To carry off water vapour, a vacuum pump lets in a little air through a hand-set valve, of which this is the fixed part. It screws into an M12×1 hole in the top of an aluminium housing, with a 12×2 mm O-ring in a seat 17.2 mm wide and 1.5 mm deep at the mouth. From that face, a 60° needle on an M6×0.75 stem comes down from above and must close 1 mm below it, and a sprung 6 mm ball pushes up from below to stop gas blowing back. The stem's knob hangs round the top, from 9 mm up, with a bore of 12.4 mm; a 9×2 mm O-ring between them must brake it against vibration. One turn should open the valve fully, and 3,000 are built yearly.

Seats, threads and neck are round and on one axis, so the body is turned from 303 stainless, which needs no plating that could flake into the seats.

A 3 mm bore joins the two valves. Its upper edge, 1 mm below the housing's face, is the needle's seat and also its stop; its lower edge, at 4 mm, is the ball's. The ball has a 7.5 mm room with a flared mouth that gathers it as the body is screwed in.

Air enters by one 1.5 mm cross hole, 3.5 mm up and below the knob. That is 1.8 mm². One turn lifts the needle 0.75 mm and opens about 3 mm², so the hole is the valve's narrowest place. Further on, the air passes a groove 1.5 mm wide and 1 mm deep in the pump's second cylinder; at 1.5 mm² this is narrower still, and sets the flow.

The 21 mm collar covers the O-ring's seat and has two flats, 19 mm apart, for a spanner. The 12 mm neck above it carries the brake ring in a groove 2.5 mm wide with a 9 mm floor.

CAD program (build123d, mm):

```python
"""Ballast body. Air enters by the cross hole, passes the needle's seat and then the ball's."""

from build123d import *

GLAND = {2: (2.5, 1.55), 2.5: (3, 2)}  # O-ring cord: width and depth of its groove
BALLAST_THREAD, BALLAST_SHANK, COLLAR, COLLAR_FLATS, COLLAR_EDGE = (12, 1), 14, (21, 8), 19, 0.5
NECK_D, NECK_TOP, NECK_SEAL, NECK_SEAL_Z = 12, 16, (9, 2), 13
STEM_THREAD = (6, 0.75)
STEM_HOLE = 5.3
NEEDLE_SEAT_Z, SEAT_D, AIR_HOLE, AIR_HOLE_Z, STEM_TAP_Z = -1, 3, 1.5, 3.5, 6
AIR_BALL_ROOM = 7.5
AIR_BALL_LEAD = 1
AIR_BALL_SEAT_Z = -4
ABOVE = (Align.CENTER, Align.CENTER, Align.MIN)
BELOW = (Align.CENTER, Align.CENTER, Align.MAX)


def bore(plane, spots, d, depth):
    """Holes that go in against the plane's normal, or along it if depth is negative."""
    with Locations(plane), Locations(*spots):
        Cylinder(d / 2, abs(depth), align=BELOW if depth > 0 else ABOVE, mode=Mode.SUBTRACT)


def turned(points):
    """A body of revolution about z from (radius, z) corners."""
    with BuildPart() as body:
        with BuildSketch(Plane.XZ):
            Polygon(*points, align=None)
        revolve(axis=Axis.Z)
    return body.part


def relieved(thread, length):
    """Corners of a male thread below z = 0, with its chamfer and relief."""
    r, pitch = thread[0] / 2, thread[1]
    root = r - 0.75 * pitch
    return [(root, -length), (r, -length + 0.75 * pitch), (r, -2 * pitch), (root, -2 * pitch), (root, 0)]


NECK_GROOVE = (NECK_SEAL_Z - GLAND[2][0] / 2, NECK_SEAL_Z + GLAND[2][0] / 2)

r, neck, root, top = COLLAR[0] / 2, NECK_D / 2, NECK_SEAL[0] / 2, Plane.XY.offset(NECK_TOP)
with BuildPart() as body:
    add(turned([(0, -BALLAST_SHANK), *relieved(BALLAST_THREAD, BALLAST_SHANK), (r, 0), (r, COLLAR[1] - COLLAR_EDGE), (r - COLLAR_EDGE, COLLAR[1]), (neck, COLLAR[1]),
                (neck, NECK_GROOVE[0]), (root, NECK_GROOVE[0]), (root, NECK_GROOVE[1]), (neck, NECK_GROOVE[1]), (neck, NECK_TOP), (0, NECK_TOP)]))
    Box(2 * r, COLLAR_FLATS, 3 * NECK_TOP, mode=Mode.INTERSECT)
    bore(top, [(0, 0)], STEM_THREAD[0], NECK_TOP - STEM_TAP_Z)
    bore(top, [(0, 0)], STEM_HOLE, NECK_TOP - NEEDLE_SEAT_Z)
    bore(top, [(0, 0)], SEAT_D, NECK_TOP + BALLAST_SHANK)
    bore(Plane.XY.offset(AIR_BALL_SEAT_Z), [(0, 0)], AIR_BALL_ROOM, BALLAST_SHANK)
    with Locations((0, 0, -BALLAST_SHANK)):  # it gathers the ball as the body is screwed in
        Cone(AIR_BALL_ROOM / 2 + AIR_BALL_LEAD, AIR_BALL_ROOM / 2, AIR_BALL_LEAD, align=ABOVE, mode=Mode.SUBTRACT)
    bore(Plane.XZ, [(0, AIR_HOLE_Z)], AIR_HOLE, -r)

result = body.part
```
